Users reach a balance's pan through a clear door on either side, which slides rearward and keeps draughts out when shut. Measure from the shut door's lower front corner.
- Lower track: 3.6 mm wide, 197 mm long, with an inner ridge 2.5 mm high, which ends 166 mm back, and an outer one at least 1.9 mm high.
- Upper groove: at least 3.6 mm wide, from 199.5 to 205.1 mm up, ending 167 mm back.
- Shut, the door stops at 0 and must cover the side as far as the upper groove's end.
- A post's front face stands 145 mm back. The knob's M5 screw has an inner head 8.5 mm across, which stops against it.
- The front pane takes up the first 3 mm; at least 100 mm beyond it must be clear when open.
- Sliding force: 3 N at most.
- Wiped with water or 70% ethanol.
- Each balance has two, so 6,000 a year.

Ethanol can craze acrylic, so the door is 3 mm float glass, cut to 167 x 204.4 mm with ground edges. In the 3.6 mm track it has 0.3 mm of air on each side.

The height leaves 0.7 mm under the upper groove's ceiling. That is less than either ridge of the track, so a lifted door can't jump out. At the top, 4.9 mm of glass stays in the groove.

The knob's 5.5 mm hole sets the opening. It lies 20.5 mm from the front edge, so the door travels 145 − 20.5 − 4.25 = 120 mm and clears 117 mm behind the pane. More than about 38 mm from the edge, it would leave less than 100 mm. It lies 60.5 mm up.

The door weighs 16.7 × 20.4 × 0.3 cm³ × 2.5 g/cm³ = 0.26 kg. At an assumed friction of 0.4 it slides with 1 N. Open, its centre lies 7 mm past the track; the upper groove's ceiling then holds the front corner down.

The part in OpenSCAD (millimetres):

```openscad
// Side door. u runs rearward and v up, from the balance's own origin:
// the door's lower front corner lies at [FRONT_Y, TRACK_Z], not at [0, 0].

$fn = 96;

TRACK_Z = 73.5;
GLASS = 3;
FRONT_Y = -84;
REAR_Y = 83;
GROOVE_Z = 278.6;
HEADROOM = 0.7;
KNOB_Y = -63.5;
KNOB_Z = 134;

DOOR_TOP = GROOVE_Z - HEADROOM;
eps = 0.01;

// corners: [u, v], holes: [u, v, diameter]
module pane(corners, holes) {
    difference() {
        // The corners have a small radius
        linear_extrude(GLASS)
            offset(r = 0.5) offset(delta = -0.5)
                polygon(corners);
        for (h = holes)
            translate([h[0], h[1], -eps])
                cylinder(d = h[2], h = GLASS + 2 * eps);
    }
}

pane(
    [[FRONT_Y, TRACK_Z], [REAR_Y, TRACK_Z], [REAR_Y, DOOR_TOP], [FRONT_Y, DOOR_TOP]],
    [[KNOB_Y, KNOB_Z, 5.5]]
);
```
